We need the side cover of a floor-standing appliance. Left and right sides are alike, front and back are symmetrical, and 80,000 are needed a year.

Measure from the unit's centre plane and the floor. The cover closes the cabinet from x 136 outwards, to 200 at most, and from z 82 to the ridge at about 660. Its lower edge stands in a groove 8 deep. Front and back panels have lips that reach 6 mm under its edge, 3.3 below the surface.

One coin-operated quarter-turn stud holds it, at z 457 on the middle line: 6 mm shank, 15 mm head, 11 mm cross pin. Its receptacle's face is at x 132.7. When released, a spring throws the stud 11 mm out, and it must stay in the cover with its pin shielded. A split ring, 12 mm across and 0.8 thick, is clipped on the shank from inside the cover, between its floor and the pin, and keeps the stud from being pulled out.

People lift the 25 kg unit by both covers, 123 N each. A ledge on the frame, underside at z 466.5 and x 130 to 137, can take that load. The cover must be self-extinguishing.

With 80,000 a year and both sides alike, one injection mould serves for left and right. The material is ABS V0, 3 mm thick, drawn straight outwards, with draft on the rim and the scoop.

The hand needs a hold, so the face is hollowed into a scoop under a curved brow, about 40 mm deep at the stud. The stud sits in the scoop's floor, where the cover comes closest to the frame.

A 17.6 mm boss runs 11.8 mm inwards from there to bear on the receptacle. It does two more jobs. Its 13.2 bore takes in the 11 mm pin when the stud springs out. Its top lies about 1 mm below the frame's ledge, so in a lift the ledge takes over once the fastener has given that much. A keyhole lets the pin through at assembly, and a 16 mm recess takes the head.

The model, in FreeCAD:

```python
"""Side panel."""

import FreeCAD as App
import Part
from FreeCAD import Vector
from math import cos, radians, sin, sqrt, tan

RIGHT = Vector(1, 0, 0)
BACK = Vector(0, 1, 0)
UP = Vector(0, 0, 1)
WALL = 3
DRAFT = 1
RIB_DRAFT = 0.6
SEAM_X = 136
FOOT_Y, LEAN, SHOULDER, RIDGE, ROOF_R, CORNER_R = 138, 3.5, 588, 666, 700, 27
SIDE_X, SIDE_R, EDGE_R = 196.2, 316, 22
BULGE = [(60, 199), (400, 192), (630, 197), (680, 157)]  # poles of the side's crown: z, x
SCOOP = [(50, 200.5, 164), (210, 180, 167), (370, 161, 165), (420, 155, 200), (440, 152, 203), (450, 148, 149), (470, 147, 138), (540, 144, 145)]
SCOOP_Y, BROW, BROW_END, BROW_Y = 140, 513, 478, 95
STUD_X, STUD_Z, ARROW = 144.5, 457, Vector(152.5, 0, 431)
STUD_FLOOR = 2.2
CLIP_FACE = 2.7
LABEL_DEPTH = 0.7
NOTCH_Z = 48
DECK = 82
BASE_TOP = 90
BASE_X = 200.4
BASE_Y = 171
FRAME_X = 130
STUD_BOSS = FRAME_X + CLIP_FACE - STUD_X
SIDEWAYS = App.Rotation(BACK, UP, RIGHT)  # lays x, y and z along y, z and x


def slope_of(angle):
    return tan(radians(angle))


def half_depth(z):
    return FOOT_Y - (z - BASE_TOP) * slope_of(LEAN)


def rod(d, z0, z1, draft):
    """A cylinder that narrows from z0 to z1."""
    length = abs(z1 - z0)
    end = d / 2 - length * slope_of(draft)
    return Part.makeCone(d / 2, end, length, Vector(0, 0, z0), Vector(0, 0, z1 - z0))


def round_rectangle(width, height, radius, z):
    """A level rectangle with round corners."""
    x, y = width / 2 - radius, height / 2 - radius
    arcs = [
        Part.makeCircle(radius, Vector(cx, cy, z), UP, angle, angle + 90)
        for cx, cy, angle in ((x, y, 0), (-x, y, 90), (-x, -y, 180), (x, -y, 270))
    ]
    edges = []
    for arc, following in zip(arcs, arcs[1:] + arcs[:1]):
        edges += [arc, Part.makeLine(arc.Vertexes[-1].Point, following.Vertexes[0].Point)]
    return Part.Wire(edges)


def pad(width, height, radius, z0, z1, draft):
    """A block with round corners that narrows from z0 to z1."""
    less = abs(z1 - z0) * slope_of(draft)
    start = round_rectangle(width, height, radius, z0)
    end = round_rectangle(width - 2 * less, height - 2 * less, radius - less, z1)
    return Part.makeLoft([start, end], True, True)


def outward(start, end):
    """The way out of an outline across its side from start to end."""
    along = (end - start).normalize()
    return Vector(along.y, -along.x, 0)


def mitre(before, corner, after, grow):
    """Where a sharp corner lies once its two sides have moved out by grow."""
    a, b = outward(before, corner), outward(corner, after)
    return corner + (a + b) * (grow / (1 + a.dot(b)))


def round_centre(foot, top, middle, reach, radius):
    """The centre of the round between a straight side and an arc about middle."""
    along = (top - foot).normalize()
    start = top - outward(foot, top) * radius - middle
    ahead = start.dot(along)
    return middle + start + along * (sqrt(ahead**2 - start.dot(start) + (reach - radius) ** 2) - ahead)


def round_points(foot, top, middle, centre, radius):
    """The start, middle and end of that round."""
    a, b = outward(foot, top), (centre - middle).normalize()
    return [centre + way * radius for way in (a, (a + b).normalize(), b)]


def both_sides(side, curve):
    """A symmetric outline from its right half: a straight part, then arcs up to the top."""
    left = [Vector(-p.x, p.y, 0) for p in reversed(side + curve[:-1])]
    arcs = curve + left[: len(curve)]
    edges = Part.makePolygon(left[len(curve) - 1 :] + side).Edges
    start = side[-1]
    for middle, end in zip(arcs[::2], arcs[1::2]):
        edges.append(Part.Arc(start, middle, end).toShape())
        start = end
    return Part.Wire(edges)


def gable(grow):
    """The cabinet's outline seen from the side."""
    foot = Vector(half_depth(NOTCH_Z), NOTCH_Z, 0)
    shoulder = Vector(half_depth(SHOULDER), SHOULDER, 0)
    ridge = Vector(0, RIDGE, 0)
    half_chord = (ridge - shoulder).Length / 2
    middle = (ridge + shoulder) * 0.5 - outward(shoulder, ridge) * sqrt(ROOF_R**2 - half_chord**2)

    radius = CORNER_R + grow
    corner = round_centre(foot, shoulder, middle, ROOF_R, CORNER_R)
    start, bend, end = round_points(foot, shoulder, middle, corner, radius)
    top = Vector(0, middle.y + sqrt((ROOF_R - CORNER_R) ** 2 - middle.x**2), 0)
    roof = middle + (corner + top - middle * 2).normalize() * (ROOF_R + grow)
    crest = top + (top - middle).normalize() * radius
    return both_sides(
        [mitre(Vector(-foot.x, foot.y, 0), foot, shoulder, grow), start],
        [bend, end, roof, crest, top + Vector(0, radius, 0)],
    )


def mouth(grow):
    """The scoop's outline seen from the side."""
    foot = Vector(SCOOP_Y - 4, 66, 0)
    knee = Vector(SCOOP_Y - 4, 250, 0)
    brow = Vector(BROW_Y, BROW_END, 0)
    rise = BROW - BROW_END
    reach = (BROW_Y**2 + rise**2) / 2 / rise
    middle = Vector(0, BROW - reach, 0)

    corner = round_centre(knee, brow, middle, reach, EDGE_R)
    start, bend, end = round_points(knee, brow, middle, corner, EDGE_R + grow)
    return both_sides(
        [mitre(Vector(-foot.x, foot.y, 0), foot, knee, grow), mitre(foot, knee, brow, grow), start],
        [bend, end, Vector(0, BROW + grow, 0)],
    )


def drafted(outline, grow, x, length, draft):
    """An outline in y and z, drawn out along x and narrowing on the way."""
    end = outline(grow - abs(length) * slope_of(draft))
    end.translate(Vector(0, 0, length))
    body = Part.makeLoft([outline(grow), end], True, True)
    body.Placement = App.Placement(Vector(x, 0, 0), SIDEWAYS)
    return body


def crowned(poles, half_width, inset, reach):
    """A body behind or before a smooth face whose level sections are arcs."""
    net = [
        [Vector(edge - inset, -half_width, z) for z, middle, edge in poles],
        [Vector(2 * middle - edge - inset, 0, z) for z, middle, edge in poles],
        [Vector(edge - inset, half_width, z) for z, middle, edge in poles],
    ]
    count = len(poles)
    surface = Part.BSplineSurface()
    surface.buildFromPolesMultsKnots(
        net, [3, 3], [count, count], [0.0, 1.0], [0.0, 1.0], False, False, 2, count - 1
    )
    return surface.toShape().extrude(Vector(reach, 0, 0))


def side_form(inset):
    """The side panel's outer body, or with inset the room in it."""
    scoop = drafted(mouth, inset, BASE_X + 10, SEAM_X - BASE_X - 10, 3).common(
        crowned(SCOOP, SCOOP_Y, 1.1 * inset, 90)
    )

    bulge = crowned([(z, x, x - 150**2 / 2 / SIDE_R) for z, x in BULGE], 150, inset, -90)
    form = drafted(gable, -inset, SEAM_X, BASE_X - SEAM_X, 1.5).common(bulge)
    crown = max(form.Faces, key=lambda face: face.CenterOfMass.x)
    rim = [edge for edge in crown.Edges if edge.CenterOfMass.z > DECK]
    return form.makeFillet(EDGE_R - inset, rim).cut(scoop)


def under_side():
    """What lies below the side panel's drafted bottom edge."""
    corners = [(0, 0), (2 * SIDE_X, 0), (2 * SIDE_X, DECK - 1.98), (0, DECK + 2), (0, 0)]
    outline = Part.makePolygon([Vector(x, -2 * BASE_Y, z) for x, z in corners])
    return Part.Face(outline).extrude(Vector(0, 4 * BASE_Y, 0))


def keyhole(z0, z1, draft):
    """The way in for a quarter-turn stud and its cross pin."""
    more = 2 * abs(z1 - z0) * slope_of(draft)
    return rod(6.4 + more, z0, z1, draft).fuse(pad(12 + more, 3.6 + more, 1, z0, z1, draft))


panel = side_form(0).cut(side_form(WALL)).cut(under_side())

stud = App.Placement(Vector(STUD_X, 0, STUD_Z), SIDEWAYS)
# the boss bears on the receptacle and takes in the ejected pin
for body in (rod(20, 2.5, -STUD_FLOOR, DRAFT), rod(17.6, 0, STUD_BOSS, DRAFT)):
    body.Placement = stud
    panel = panel.fuse(body)
for body in (
    rod(16, 9, 0, DRAFT),
    keyhole(0, -STUD_FLOOR, RIB_DRAFT),
    rod(13.2, STUD_BOSS, -STUD_FLOOR, RIB_DRAFT),
):
    body.Placement = stud
    panel = panel.cut(body)

depth = LABEL_DEPTH + 0.2
corners = [Vector(10 * cos(radians(a)), 10 * sin(radians(a)), -depth) for a in (60, 180, 300)]
arrow = Part.Face(Part.makePolygon(corners + corners[:1])).extrude(Vector(0, 0, 2 * depth))
arrow.Placement = App.Placement(ARROW, App.Rotation(BACK, 82))
panel = panel.cut(arrow)

result = panel.removeSplitter()
Part.show(result)
```
